A robot's forearm has a round assembly opening, 62 mm across, in the wall between the two cheeks of its fork. Once the screws behind it are tight, it needs a lid that keeps dust and fingers off the cables. The cheeks stand 34 mm to each side of the opening's centre, and meet the wall in cast fillets of 2 mm radius. Four M3 threads lie 13 mm to the sides and 36 mm above and below that centre. The wrist swings past in front, as close as 7 mm to the wall near the threads, so lid and screw heads must stay inside that. There's no load beyond handling; 500 a year.

With no load and only 7 mm in front, a flat plate is enough. I use 1.52 mm 5052 aluminium. With M3 button heads it stands 1.52 + 1.65 = 3.2 mm off the wall, so the wrist clears it by almost 4 mm.

The plate is 64 mm wide, which leaves 2 mm to each cheek and laps the 62 mm opening by 1 mm at the sides. The fillets set that width: 1 mm from the cheek they stand 2 - √(2² - 1²) = 0.27 mm off the wall, so a plate of 66 mm would ride on them and bow when it is screwed down. At 64 mm it ends where the fillets begin, and lies flat. It is 81 mm high, to reach past the screws. The corners are cut back toward the screws, since the round opening needs no cover there.

The four holes are 3.4 mm, so they take up the position errors of threads in a casting. Outline and holes are laser cut in one go; then the plate is deburred and painted. There are no bends and no tooling.

CAD program (FreeCAD, mm):

```python
"""Access plate."""

import math
import FreeCAD as App
import Part
from FreeCAD import Vector

UP = Vector(0, 0, 1)


def mirrored(points):
    """The points, then their images across the first axis in reverse."""
    return [*points, *((u, -v, *rest) for u, v, *rest in points[::-1] if abs(v) > 1e-6)]


def grid(u, v):
    return mirrored([(-u / 2, v / 2), (u / 2, v / 2)])


CLEAR = {3: 3.4, 4: 4.5, 5: 5.5, 8: 9}
THIN_SHEET = 1.52
ACCESS_SCREWS = grid(26, 72)


def contour(corners):
    """A polygon whose corners (u, v, radius) are rounded."""
    spots, bends = [Vector(u, v, 0) for u, v, radius in corners], []
    for a, p, b, corner in zip(spots[-1:] + spots[:-1], spots, spots[1:] + spots[:1], corners):
        back, on = (a - p).normalize(), (b - p).normalize()
        half, radius = back.getAngle(on) / 2, corner[2]
        middle = (back + on).normalize()
        bends.append((
            p + back * (radius / math.tan(half)),
            p + middle * (radius / math.sin(half) - radius),
            p + on * (radius / math.tan(half)),
        ))
    edges = []
    for bend, following in zip(bends, bends[1:] + bends[:1]):
        edges.append(Part.Arc(*bend).toShape())
        edges.append(Part.LineSegment(bend[2], following[0]).toShape())
    return Part.Wire(edges)


def holes(spots, d, depth):
    return [Part.makeCylinder(d / 2, depth + 2, Vector(u, v, -1)) for u, v in spots]


corners = mirrored([(-32, 22, 10), (-17, 40.5, 5), (17, 40.5, 5), (32, 22, 10)])  # its sides end where the cheeks' cast fillets begin
screws = ACCESS_SCREWS
thickness = THIN_SHEET

part = Part.Face(contour(corners)).extrude(UP * thickness)
part = part.cut(holes(screws, CLEAR[3], thickness))

result = part
Part.show(result)
```
